- Holds the ankle's actuator behind the calf of a powered leg frame.
- Datum: knee axis; y backward, z up. All neighbours bear on the part's inboard face.
- Leg column: two lugs, whose flat faces run from y 55 to y 72; forward of them the column stands up to 12 mm proud. Each has a 6 mm dowel at y 63, at z −75 and −140, and an M6 thread 9 mm above and below it.
- Actuator: axis at y 130, z −125; pilot 75.96 mm, 2 mm high; flange 108 mm; six M4 threads on a 101 mm circle, one straight below the axis. Its output passes through toward the outside.
- Load: a push rod pulls or pushes with up to 2.7 kN, about 20° off upright, on a crank pin 75 mm from the actuator's axis, in a plane 20 mm outboard of the part's inboard face. Its line then passes 124 mm from the middle of the two dowels.
- Indoors. Four a year.

Lugs and actuator share one plane, so the bracket is a flat plate, milled from 6061-T6 and 8 mm thick.

The rod's force sets the joint to the column: 2.7 kN × 0.124 m = 335 N·m. The dowels stand 65 mm apart, so each takes about 5.2 kN from that moment, and nearly 6 kN with its share of the direct force. In a 6 mm hole, with 7 mm of length between its lead-ins, that is about 140 MPa of bearing pressure, which this alloy stands. The rod runs 20 mm outboard of the lugs' faces, so it also tilts the plate, with 2.7 kN × 0.02 m = 54 N·m. The dowels can't hold that; the four M6 screws do. Even if all of it pried over the plate's front edge, 8 mm from the screws, each would take 1.7 kN, against a preload of about 9 kN in grade 8.8.

The outline is a belt round three circles: one of 56 mm radius at the actuator, 2 mm larger than its flange, and a small one beyond each end of the lug pattern. The plate is therefore about 99 mm deep at the lugs, where it hands the moment over.

A 76 mm bore centres the actuator with 0.04 mm of play.

The model, in FreeCAD:

```python
"""Ankle bracket."""

import FreeCAD as App
import Part
from FreeCAD import Vector
from math import asin, atan2, cos, hypot, pi, radians, sin

SHANK = 410
LEAD = 0.5                                 # lead-in chamfer
CLEAR = {3: 3.4, 4: 4.5, 5: 5.5, 6: 6.6, 8: 9}
PILOT_R = 38
PLATE = 8


def polar(r, angle, centre=(0, 0)):
    return (centre[0] + r * cos(radians(angle)), centre[1] + r * sin(radians(angle)))


def ring(r, count, start=0, centre=(0, 0)):
    return [polar(r, start + 360 * k / count, centre) for k in range(count)]


def grid(us, vs):
    return [(u, v) for u in us for v in vs]


MOUNT_HOLES = ring(50.5, 6)
BRACKET_R = 56
ANKLE_DRIVE = (130, SHANK - 125)
SHANK_CAP_Z = -60
SHANK_CAP_H = 30
CALF_CLAMP_Z = -140
LUG_Y = 63
LUG_ROWS = (-9, 9)


def holes(spots, d):
    """Cutters for plain holes through the plate, at points (y, z)."""
    return [Part.makeCylinder(d / 2, PLATE, Vector(-PLATE / 2, y, z), Vector(1, 0, 0)) for y, z in spots]


def outline(x, *circles):
    """The face inside a belt that runs counter-clockwise round circles (y, z, r), in the plane at x."""
    def point(circle, way):
        u, v, r = circle
        return Vector(x, u + r * sin(way), v - r * cos(way))

    following = circles[1:] + circles[:1]
    ways = []
    for (u0, v0, r0), (u1, v1, r1) in zip(circles, following):
        ways.append(atan2(v1 - v0, u1 - u0) - asin((r1 - r0) / hypot(u1 - u0, v1 - v0)))
    edges = []
    for start, end, way, way_out in zip(circles, following, ways, ways[1:] + ways[:1]):
        middle = way + (way_out - way) % (2 * pi) / 2
        edges.append(Part.LineSegment(point(start, way), point(end, way)).toShape())
        edges.append(Part.Arc(point(end, way), point(end, middle), point(end, way_out)).toShape())
    return Part.Face(Part.Wire(edges))


def reamed(spots, d):
    """Cutters for fitting holes through the plate, led in from both faces."""
    cutters = holes(spots, d)
    for side in (1, -1):
        for y, z in spots:
            cutters.append(Part.makeCone(d / 2 + LEAD, d / 2 - LEAD, 2 * LEAD,
                                         Vector(side * PLATE / 2, y, z), Vector(-side, 0, 0)))
    return cutters


def actuator_seat(centre):
    return reamed([centre], 2 * PILOT_R) + holes([(centre[0] + v, centre[1] - u) for u, v in MOUNT_HOLES], CLEAR[4])


ANKLE_BRACKET_PINS = grid((LUG_Y,), (SHANK_CAP_Z - SHANK_CAP_H / 2, CALF_CLAMP_Z))
ANKLE_BRACKET_HOLES = [(y, z + row) for y, z in ANKLE_BRACKET_PINS for row in LUG_ROWS]

centre, front = (ANKLE_DRIVE[0], ANKLE_DRIVE[1] - SHANK), LUG_Y - 8
profile = outline(-PLATE / 2, (front + 6, SHANK_CAP_Z - 4, 6), (front + 6, CALF_CLAMP_Z - 11, 6), (*centre, BRACKET_R))
bracket = profile.extrude(Vector(PLATE, 0, 0))
bracket = bracket.cut(actuator_seat(centre))
bracket = bracket.cut(reamed(ANKLE_BRACKET_PINS, 6))
bracket = bracket.cut(holes(ANKLE_BRACKET_HOLES, CLEAR[6]))

result = bracket
Part.show(result)
```
